A drone's wing has skins of 1 mm plastic sheet that would buckle between their ribs. This filler supports them in the starboard bay beside the pod.

Datum: the main spar's axis; x outboard from the aircraft's centreline, y aft, z up, in mm.
- Rib faces at x 59 and 441.
- Section NACA 3415, nose up 2°. Chord is 290 - 0.092x; the nose lies 81 - 0.019x ahead of the spar. The chord line passes 5.4 below the spar's axis. Upper skin 1.0 thick, lower 1.1.
- Main spar 25.4 square; rear spar 9.5 round at y 81, z -2.6. Both are already in place, and the filler comes up from below.
- Three leads up to 6 thick run the whole bay at y 39, 47 and 55, z -10.4, laid in from below.
- A key and an M5 screw with a 9.5 head reach the spar from below at x 400.
- Air load averages 1.3 kPa.
- 120 a year.

Rigid foam supports most of the skin at once. It leaves bare only the tail and strips up to 26 mm wide at the slots and the groove, where extra ribs would leave wider panels between them. It is routed from a slab, first one side and then the other, which suits a shape with grooves both above and below.

The outside follows the skins' inner faces, less a thin epoxy line, and stops 29 mm short of the trailing edge, where the section becomes too thin to be useful.

Two slots open upward, 25.7 and 9.8 mm wide, so the core can be pushed up over both spars. The 26 mm cable groove opens downward and takes the three leads side by side. Its roof is 1 mm above the thickest. A 12 mm hole lets the lock screw and its key through.

At the spar only 3 to 5 mm of foam remains underneath, so the core must be handled flat until it is bonded.

CAD program (FreeCAD, mm):

```python
"""Starboard centre core. The origin lies on the aircraft's centreline, 5.4 below the main spar's axis; outboard is -x, y runs aft, z up."""

import math
import FreeCAD as App
import Part
from FreeCAD import Vector

BOND = 0.15  # epoxy line
BLOCK_PLY = 18
WING_Y, WING_Z, INCIDENCE = -45, 436, 2
ROOT_CHORD, TAPER, ROOT_NOSE, NOSE_SWEEP = 290, 0.092, -81, 0.019
WING_FOIL = (0.15, 0.03)  # thickness and camber
LOWER_SKIN = 1.1
EDGE = 0.8
BOOM_X = 450
SPAR, TUBE = (25.4, 1.4), (9.525, 0.7)
SPAR_Z, REAR_Y, REAR_Z = 441.4, 36, 438.8
LOCK_X = 400
POD_RIB_X = 50
CORE_GAP, CABLE_WAY = 0.2, 26  # foam cores: to the ribs, and the width of the cables' groove
LINK_Y = 2
LINK_LEAD_Z = 431


def foil(chord, shape, side, inset=0):
    """One side of a four-digit aerofoil, nose to tail, moved in by inset; an inner line ends where it meets the bond line."""
    outer = []
    for k in range(25):
        s = (1 - math.cos(k * math.pi / 30)) / (1 - math.cos(0.8 * math.pi))
        half = 5 * shape[0] * (0.2969 * s**0.5 - 0.126 * s - 0.3516 * s**2 + 0.2843 * s**3 - 0.1036 * s**4)
        mean = shape[1] * (s * (0.8 - s) / 0.16 if s < 0.4 else (1 - s) * (s + 0.2) / 0.36)
        outer.append((s * chord, (mean + side * half) * chord + side * s * EDGE))
    points = []
    for k, (y, z) in enumerate(outer):
        a, b = outer[max(k - 1, 0)], outer[min(k + 1, 24)]
        along = Vector(b[0] - a[0], b[1] - a[1], 0) if k else Vector(0, side, 0)
        along.normalize()
        points.append((y + side * inset * along.y, z - side * inset * along.x))
    points[0] = (points[0][0], side * BOND / 2)
    if side * points[-1][1] < BOND / 2:
        while side * points[-2][1] < BOND:
            points.pop()
        (y0, z0), (y1, z1) = points[-2:]
        points[-1] = (y0 + (y1 - y0) * (z0 - side * BOND / 2) / (z0 - z1), side * BOND / 2)
    return points


def foil_curve(points):
    curve = Part.BSplineCurve()
    curve.interpolate(Points=[Vector(0, y, z) for y, z in points], Parameters=[float(k) for k in range(len(points))])
    return curve


def foil_wire(chord, shape, inset=0, drop=0):
    """A whole section across x, its nose at the origin; drop leaves off that many points at the tail."""
    upper, lower = (foil(chord, shape, side, inset)[: 25 - drop] for side in (1, -1))
    curve = foil_curve(upper[:0:-1] + [(upper[0][0], 0)] + lower[1:])
    return Part.Wire([curve.toShape(), Part.makeLine(curve.EndPoint, curve.StartPoint)])


def chord_at(x):
    return ROOT_CHORD - TAPER * abs(x)


def nose_at(x):
    return ROOT_NOSE + NOSE_SWEEP * abs(x)


CORE_SPAN = (POD_RIB_X + BLOCK_PLY / 2 + CORE_GAP, BOOM_X - BLOCK_PLY / 2 - CORE_GAP)
CORE_HOLE = 12  # the way of the lock screw


def core_section(x):
    """The inside of the skins at x, less the epoxy line."""
    wire = foil_wire(chord_at(x), WING_FOIL, LOWER_SKIN + BOND, 1)
    wire.translate(Vector(x, nose_at(x), 0))
    wire.rotate(Vector(0, 0, 0), Vector(1, 0, 0), -INCIDENCE)
    return wire


def core_plan(z):
    """A core from above."""
    start, end = CORE_SPAN
    rear = lambda x: nose_at(x) + chord_at(x) - 0.1 * ROOT_CHORD
    corners = [(start, ROOT_NOSE - 20), (end, ROOT_NOSE - 20), (end, rear(end)), (start, rear(start))]
    return Part.Face(Part.makePolygon([Vector(x, y, z) for x, y in corners + corners[:1]]))


def core_slots():
    """Each slot of a core: its name, the side that it opens to (1 up), its y and width, and the z of its floor."""
    spar = lambda name, stock, y, z: (name, 1, y - WING_Y, stock[0] + 2 * BOND, z - WING_Z - stock[0] / 2 - BOND)
    return [spar("spar", SPAR, WING_Y, SPAR_Z), spar("rear spar", TUBE, REAR_Y, REAR_Z),
            ("cables", -1, LINK_Y - WING_Y, CABLE_WAY, LINK_LEAD_Z - WING_Z + 4)]


def wing_core():
    """Rigid foam, bonded to both skins and the spars: it keeps the skins from buckling and backs the seam at the nose."""
    start, end = CORE_SPAN[0] - 20, CORE_SPAN[1] + 20
    core = Part.makeLoft([core_section(x) for x in CORE_SPAN], True, True)
    core = core.common(core_plan(-50).extrude(Vector(0, 0, 100)))
    for _, side, y, width, floor in core_slots():
        bottom = floor if side > 0 else floor - 40
        core = core.cut(Part.makeBox(end - start, width, 40, Vector(start, y - width / 2, bottom)))
    return core.cut(Part.makeCylinder(CORE_HOLE / 2, 40, Vector(LOCK_X, 0, -40)))


part = wing_core()

result = part.mirror(Vector(0, 0, 0), Vector(1, 0, 0))
Part.show(result)
```
